Resins in a vacuum oven must stay dark, and hands must stay off its hot glass. This part is the solid door in front of the glass door. It hangs on that door and opens alone for a look. Depth counts forwards from the glass door's front sheet.

- Glass door: 394 × 386 mm; this door should cover it.
- Two hinges on the left edge: M5 bolts at depth 17.5, in pairs 33 mm apart, centred 103 mm above and below mid-height.
- Pane screws and nuts stand up to 8 mm out of the glass door.
- A 20 N magnet ends at depth 25, 14 mm from the right edge and 54 mm below mid-height. A 2 mm steel strike will be fixed to this door there.
- Opened by gloved fingers at the right edge, which need about 20 mm of room.
- No vacuum load. Isopropanol.
- 400 a year.

Nothing presses on this door but the magnet's 20 N, so 1.2 mm 304 is enough, bent to a pan of 394 × 386 mm and 17 mm deep. It weighs under 2 kg, which spares the hinges it shares with the glass.

The face lies at depth 28.2. With the strike's 2 mm behind 1.2 mm of sheet, it closes exactly on the magnet. The rims end 11.2 mm from the glass door and clear its screws, though some light still enters there from the side.

That gap is too narrow for a glove. A notch in the right rim, 100 mm high and 9 mm deep, widens it to 20 mm. It replaces a handle, so nothing stands out in front.

The upright bends run the full height, and the top and bottom rims fit between them. The corners close for welding and leave no sharp edge. Four 5.5 mm holes take the hinge bolts.

The model, in CadQuery:

```python
"""Outer door, closed. x runs right from its left edge, y backwards and z up from the bench.

The glass door's front sheet lies at y = -24, so depth is -24 - y. Mid-height is z = 229.
"""

import cadquery as cq

T = 1.2
THICK = 2
RELIEF = 0.5
GAP = 0.3
WIDTH = 394
CZ = 229
DOOR_H = 386
INNER_Y = -24
OUTER_DEEP = 17
MAGNET_H = 20
MAGNET_SPACER = 5
FINGER_NOTCH = (18, 100)
FINGER_Z = 320
OUTER_Y, DOOR_Z = INNER_Y - MAGNET_SPACER - MAGNET_H - THICK - T, CZ - DOOR_H / 2
BOLT_OFF = 14.5
BOLT_PITCH = 33
INNER_AXIS = 2
OUTER_AXIS = INNER_AXIS - 2 * BOLT_OFF
OUTER_HINGES = (CZ - 103, CZ + 103)


def block(x, y, z):
    size = [abs(b - a) for a, b in (x, y, z)]
    return cq.Workplane("XY").box(*size, centered=False).translate((min(x), min(y), min(z)))


def folded(plane, width, deep, t, length):
    """Sheet bent into a channel: its web lies along the plane's x axis and its flanges point along y."""
    r = 2 * t
    return (
        cq.Workplane(plane)
        .moveTo(0, deep)
        .lineTo(0, r)
        .tangentArcPoint((r, 0), relative=False)
        .lineTo(width - r, 0)
        .tangentArcPoint((width, r), relative=False)
        .lineTo(width, deep)
        .lineTo(width - t, deep)
        .lineTo(width - t, r)
        .tangentArcPoint((width - r, t), relative=False)
        .lineTo(r, t)
        .tangentArcPoint((t, r), relative=False)
        .lineTo(t, deep)
        .close()
        .extrude(length)
    )


def pan(y, deep, t):
    """A door pan with its face at y. Its upright bends run the whole height and close the corners; top and bottom fit between them."""
    e, edge, z = 2 * t + RELIEF, y + deep, (DOOR_Z, DOOR_Z + DOOR_H)
    upright = cq.Plane(origin=(0, y, DOOR_Z), xDir=(1, 0, 0), normal=(0, 0, 1))
    across = cq.Plane(origin=(WIDTH - e, y, DOOR_Z), xDir=(0, 0, 1), normal=(-1, 0, 0))
    body = folded(upright, WIDTH, deep, t, DOOR_H)
    for end, inward in zip(z, (1, -1)):  # the seams are welded shut and dressed; no weld metal is drawn
        body = body.cut(block((2 * t, WIDTH - 2 * t), (y, y + t), (end, end + inward * e)))
        body = body.union(block((t + GAP, WIDTH - t - GAP), (y + e, edge), (end, end + inward * t)))
    return body.union(folded(across, DOOR_H, deep, t, WIDTH - 2 * e))


def bolt_heights(hinges):
    return [z + s * BOLT_PITCH / 2 for z in hinges for s in (-1, 1)]


bolt_holes = (
    cq.Workplane("YZ")
    .pushPoints([(OUTER_AXIS - BOLT_OFF, z) for z in bolt_heights(OUTER_HINGES)])
    .circle(5.5 / 2)
    .extrude(T)
)

finger_notch = (  # 20 mm of room for gloved fingers
    cq.Workplane("YZ", origin=(WIDTH - T, OUTER_Y + OUTER_DEEP, FINGER_Z))
    .rect(*FINGER_NOTCH)
    .extrude(T)
    .edges("|X")
    .fillet(6)
)

result = pan(OUTER_Y, OUTER_DEEP, T).cut(bolt_holes).cut(finger_notch)
```
